- Carries two carbide cutting tips, half a turn apart, in a hand-held router; 10,000 a year.
- Datum: the axis, with x = 0 at the tips' front corners, which run on an 8 mm radius.
- Each tip is 25 mm long. Its back lies 3.57 mm behind the axis, its inner edge 3.6 mm to the side. The rear inner corner has R3.9, starting at x = 23.
- The tip is 1.8 mm thick along its inner edge. Its thinner, ground face starts 3.9 mm from the axis, and from x = 13.5 curves outward on R39.7. A grinding wheel must reach all of that face.
- Router: 8 mm collet, at least 20 mm gripped, at most 40 mm standing out. The user must see the right depth.
- 200 N on either edge, anywhere; up to 27,500 rpm; damp and resin.
- Edges may stand at most 1.1 mm beyond the body. Chips need a way out.

The knot load bends the shank hardest at the collet: 200 N × 33 mm gives 142 MPa across the depth mark, and at most about 285 MPa at its root. C45 steel bears that, and it turns, mills and brazes well. The body is turned from bar, then milled in one holding so that the seats stay opposite.

The head is 14.1 mm across and leaves the edges 0.95 mm proud. Square flutes carry the chips. Their floors sweep outward on R40, 0.3 mm short of the ground faces, and so miss the 7.99 mm shank.

Under each sweep a 2 mm pocket runs straight on, with 0.1 mm of braze gap round the tip. It keeps the seat 1.9 mm wide at the tip's end and leaves a steel lip in front. An 8 mm keyseat cutter gives its R4 end.

The nose stands 1 mm back, with gashes that let out the end chips. An engraved line 24 mm from the shank's end shows the depth. Paint protects the head.

The part in CadQuery (millimetres):

```python
"""Body."""

from math import radians, sin, tan
import cadquery as cq

CUT_D = 16
LENGTH = 57
SIDES = [0, 180]  # two flutes
COLLET_D = 8  # the router's collet
SHANK_D = COLLET_D - 0.01  # plain shank, ground to 8 g6
SHANK_CHAMFER = 1
NECK_R = 2
HEAD_D = 14.1  # the lands limit the bite to 0.95; EN 847-1 allows 1.1 for hand feed
HEAD_CHAMFER = 0.3
NOSE_X = 1
SHOULDER_X = 26
TIP_T = 1.5
BLANK_T = 1.8  # before the face is ground
RAKE = 15
END_RELIEF = 10
FACE_Z = CUT_D / 2 * sin(radians(RAKE))
FLOOR_Y = 3.6
RUNOUT_X = 13.5
RUNOUT_R = 40
BRAZE = 0.1  # gap all round the tip's root
SEAT_Z = FACE_Z + TIP_T + BRAZE
LEDGE_Y = FLOOR_Y - BRAZE
POCKET_W = BLANK_T + 2 * BRAZE
POCKET_X = 23
POCKET_R = 4
GASH_SLOPE = 25  # to the end face
GASH_LEAN = 9
GASH_R = 0.8  # round root
NOSE_RELIEF_START = 2  # from the axis
BEVEL_SLOPE = 25  # to the axis
BEVEL_TURN = 5
BEVEL_START = 5  # from the axis
MARK_X = LENGTH - 24
MARK_ARC = 70
MARK_START = 90 + RAKE - MARK_ARC / 2  # midway between the edges
MARK_DEPTH = 0.1
MARK_R = 0.4

ORIGIN = (0, 0, 0)
X_AXIS = (1, 0, 0)
Y_AXIS = (0, 1, 0)
Z_AXIS = (0, 0, 1)


def sweep_outline(floor, end, radius):
    """Runs straight along a floor from the nose to end, then sweeps outward in an arc."""
    return (
        cq.Workplane("XY", origin=(0, 0, -SEAT_Z))
        .moveTo(0, -floor)
        .lineTo(end, -floor)
        .tangentArcPoint((radius, -radius))
        .lineTo(0, -floor - radius)
        .close()
    )


# Head, neck and shank
body = (
    cq.Workplane("XY")
    .moveTo(NOSE_X, 0)
    .lineTo(NOSE_X, HEAD_D / 2)
    .lineTo(SHOULDER_X - HEAD_CHAMFER, HEAD_D / 2)
    .lineTo(SHOULDER_X, HEAD_D / 2 - HEAD_CHAMFER)
    .lineTo(SHOULDER_X, SHANK_D / 2 + NECK_R)
    .tangentArcPoint((NECK_R, -NECK_R))
    .lineTo(LENGTH - SHANK_CHAMFER, SHANK_D / 2)
    .lineTo(LENGTH, SHANK_D / 2 - SHANK_CHAMFER)
    .lineTo(LENGTH, 0)
    .close()
    .revolve(360, ORIGIN, X_AXIS)
)

# Flute
flute = sweep_outline(FLOOR_Y, RUNOUT_X, RUNOUT_R).extrude(HEAD_D)

# Pocket
pocket = sweep_outline(LEDGE_Y, POCKET_X, POCKET_R).extrude(POCKET_W)

# Gash
gash = (
    cq.Workplane("XZ")
    .polyline([(0, 0), (HEAD_D * tan(radians(GASH_LEAN)), HEAD_D), (-HEAD_D, HEAD_D), (-HEAD_D, 0)])
    .close()
    .extrude(HEAD_D, both=True)
    .edges(cq.selectors.NearestToPointSelector(ORIGIN))
    .fillet(GASH_R)
    .rotate(ORIGIN, Z_AXIS, GASH_SLOPE)
    .translate((NOSE_X, 0, -FACE_Z))
)

# Nose relief and bevel
block = cq.Workplane("XY").box(2 * HEAD_D, 2 * HEAD_D, HEAD_D, centered=(True, True, False))
nose_relief = block.rotate(ORIGIN, Y_AXIS, END_RELIEF - 90).translate((NOSE_X, 0, NOSE_RELIEF_START))
bevel = (
    block.rotate(ORIGIN, Y_AXIS, -BEVEL_SLOPE)
    .translate((NOSE_X, 0, BEVEL_START))
    .rotate(ORIGIN, X_AXIS, BEVEL_TURN)
)

# Depth mark
mark = (
    cq.Workplane("XY")
    .moveTo(MARK_X, SHANK_D / 2 - MARK_DEPTH + MARK_R)
    .circle(MARK_R)
    .revolve(MARK_ARC, ORIGIN, X_AXIS)
    .rotate(ORIGIN, X_AXIS, MARK_START)
)

for side in SIDES:
    for cutter in (flute, pocket, gash, nose_relief, bevel, mark):
        body = body.cut(cutter.rotate(ORIGIN, X_AXIS, side))

result = body
```
